- Joins the elbow of a 3 kg robot arm to its wrist unit, which a dealer must be able to take off and refit at the same angle.
- Datum: the lower face. There the elbow offers a spigot 49.9 mm across and 3 mm high, eight M4 threads at radius 30 mm (first at 22.5°) and a 3 mm dowel at 0° on that radius, 2.5 mm proud.
- The wrist's 68 mm spigot enters 24 mm from above; its shoulder rests at 131 mm.
- That spigot has M5 threads at 0, 60, 120, 180 and 240°, at 122 mm. At 300° a 3 mm pin stands 1.5 mm proud, at 126 mm.
- Each M5 screw may pull 7 kN, of which about 2 kN closes the fit.
- Bending loads: 107 N·m at the lower end, 55 N·m at the wrist.
- Both neighbours are 77.6 mm across; screw heads must not stand out.
- Wires run inside. 1,000 a year.

The wrist end decides this piece, because it must come apart and return to its angle. The 68 mm bore slides over the spigot, and a keyway 7 mm deep from the end takes the pin. The keyway is 3.03 mm wide for a 3 mm pin, so the angle repeats closely, and it stops 1.8 mm short of the outside.

Five countersunk M5 screws then clamp the wall. With 5 kN left on each, friction holds 5 × 5,000 × 0.15 × 0.034 = 127 N·m of twist. In bending the tube tips on its end face, 36.4 mm from the axis. The five screws' mean lever is then at least 36.4 − 34 / 5 = 29.6 mm, and friction holds 3,750 × 0.0296 = 111 N·m against the wrist's 55. The heads sink 0.4 mm below the surface. They need the 4.8 mm wall at this end.

At the elbow end a 6 mm inner flange has a 50 mm bore for the spigot and eight screw holes, reached through the tube.

It is turned from thick 6061-T6 tube, fine bored, drilled, milled for the keyway and painted. Between the ends the bore opens to 73 mm. The 2.3 mm wall sees 107,000 / 9,950 = 11 N/mm².

The model, in FreeCAD:

```python
"""Forearm tube."""

import math

import FreeCAD as App
import Part
from FreeCAD import Vector

FOREARM = 240
CLEARANCE = {2.5: 2.9, 3: 3.4, 4: 4.5, 5: 5.5, 6: 6.6}
SUNK_HEAD_D = {2.5: 5.6, 4: 9, 5: 11.2}
SLIP = 0.03
LEAD_IN = 0.4
DOWEL_D = 3
DOWEL_POCKET = 3
NECK_WALL = 4


class JointSize:
    """Sizes of the wrist's joint. This tube uses only neck, spigot and spigot_wall."""

    def __init__(self, neck, spigot, spigot_wall):
        self.neck = neck
        self.spigot = spigot
        self.spigot_wall = spigot_wall


SMALL = JointSize(neck=49, spigot=24, spigot_wall=8)
TUBE_FLANGE = 6
BEND_TOP = 60
FOREARM_D = 77.6
FOREARM_TUBE = FOREARM - BEND_TOP - SMALL.neck
BEND_SPIGOT_D = 50
FOREARM_BORE = 68
FOREARM_SCREW_R = 30
FOREARM_SCREWS = 8
LOCK_PLACES = 6
LOCK_SCREWS = 5
LOCK_THREAD = 5
LOCK_SETBACK = 9
LOCK_HEAD_DROP = 0.4
KEY_PROUD = 1.5
KEYWAY_LENGTH = 7
FOREARM_WALL = 2.3
RELIEF_START = 14
UP = Vector(0, 0, 1)
DOWN = Vector(0, 0, -1)


def polar(r, angle, z=0):
    return Vector(r * math.cos(math.radians(angle)), r * math.sin(math.radians(angle)), z)


def pattern(r, count, start=0, z=0):
    """Points evenly spaced on a bolt circle."""
    return [polar(r, start + 360 / count * k, z) for k in range(count)]


def broken(corners):
    """An outline's points; a corner with a third number is chamfered by that much."""
    points = []
    for k, (u, v, *chamfer_size) in enumerate(corners):
        if not chamfer_size:
            points.append((u, v))
            continue
        for other in (corners[k - 1], corners[(k + 1) % len(corners)]):
            share = chamfer_size[0] / math.dist((u, v), other[:2])
            points.append((u + (other[0] - u) * share, v + (other[1] - v) * share))
    return points


def drill(d, depth, place, direction):
    return Part.makeCylinder(d / 2, depth, place, direction)


def countersink_d(thread, drop):
    return SUNK_HEAD_D[thread] + 2 * drop


def sunk_hole(thread, drop, depth, place, direction):
    """A clearance hole whose countersink takes the head to drop below the face."""
    r = countersink_d(thread, drop) / 2 + LEAD_IN
    sink = Part.makeCone(r, 0, r, place - direction * LEAD_IN, direction)
    return drill(CLEARANCE[thread], depth, place, direction).fuse(sink)


KEY_ANGLE = -360 / LOCK_PLACES


def turned(outline):
    """The solid turned from (radius, z) corners."""
    outside, bore = outline
    points = [Vector(r, 0, z) for r, z in broken(outside + bore[::-1])]
    face = Part.Face(Part.makePolygon(points + points[:1]))
    return face.revolve(Vector(0, 0, 0), UP, 360)


def relief(d, wall, top):
    """The stretch of a link tube that is bored out: its diameter, and where it begins and ends."""
    return d - 2 * wall, RELIEF_START, top - NECK_WALL


FOREARM_RELIEF = relief(FOREARM_D, FOREARM_WALL, FOREARM_TUBE - SMALL.spigot)


def forearm_holes(z=0):
    return pattern(FOREARM_SCREW_R, FOREARM_SCREWS, 180 / FOREARM_SCREWS, z)


def forearm_outline():
    outside = [(FOREARM_D / 2, 0, LEAD_IN), (FOREARM_D / 2, FOREARM_TUBE, LEAD_IN)]
    bore = [(BEND_SPIGOT_D / 2, 0, LEAD_IN), (BEND_SPIGOT_D / 2, TUBE_FLANGE, LEAD_IN), (FOREARM_BORE / 2, TUBE_FLANGE), (FOREARM_BORE / 2, FOREARM_TUBE, LEAD_IN)]
    return outside, bore


def keyway():
    r = (DOWEL_D + SLIP) / 2
    x0 = FOREARM_BORE / 2 - KEY_PROUD
    x1 = FOREARM_BORE / 2 + KEY_PROUD
    z = FOREARM_TUBE
    a, b, c, d = Vector(x0, -r, z), Vector(x1, -r, z), Vector(x1, r, z), Vector(x0, r, z)
    slot = Part.Wire([
        Part.LineSegment(a, b).toShape(),
        Part.Arc(b, Vector(x1 + r, 0, z), c).toShape(),
        Part.LineSegment(c, d).toShape(),
        Part.Arc(d, Vector(x0 - r, 0, z), a).toShape(),
    ])
    key = Part.Face(slot).extrude(DOWN * KEYWAY_LENGTH)
    return key.rotated(Vector(0, 0, 0), UP, KEY_ANGLE)


part = turned(forearm_outline())
relief_d, relief_z0, relief_z1 = FOREARM_RELIEF
part = part.cut(Part.makeCylinder(relief_d / 2, relief_z1 - relief_z0, Vector(0, 0, relief_z0)))
for place in forearm_holes(TUBE_FLANGE):
    part = part.cut(drill(CLEARANCE[4], TUBE_FLANGE, place, DOWN))
part = part.cut(drill(DOWEL_D, DOWEL_POCKET, Vector(FOREARM_SCREW_R, 0, 0), UP))
for k in range(LOCK_SCREWS):
    angle = 360 / LOCK_PLACES * k
    place = polar(FOREARM_D / 2, angle, FOREARM_TUBE - LOCK_SETBACK)
    part = part.cut(sunk_hole(LOCK_THREAD, LOCK_HEAD_DROP, SMALL.spigot_wall, place, polar(-1, angle)))
part = part.cut(keyway())

result = part.removeSplitter()
Part.show(result)
```
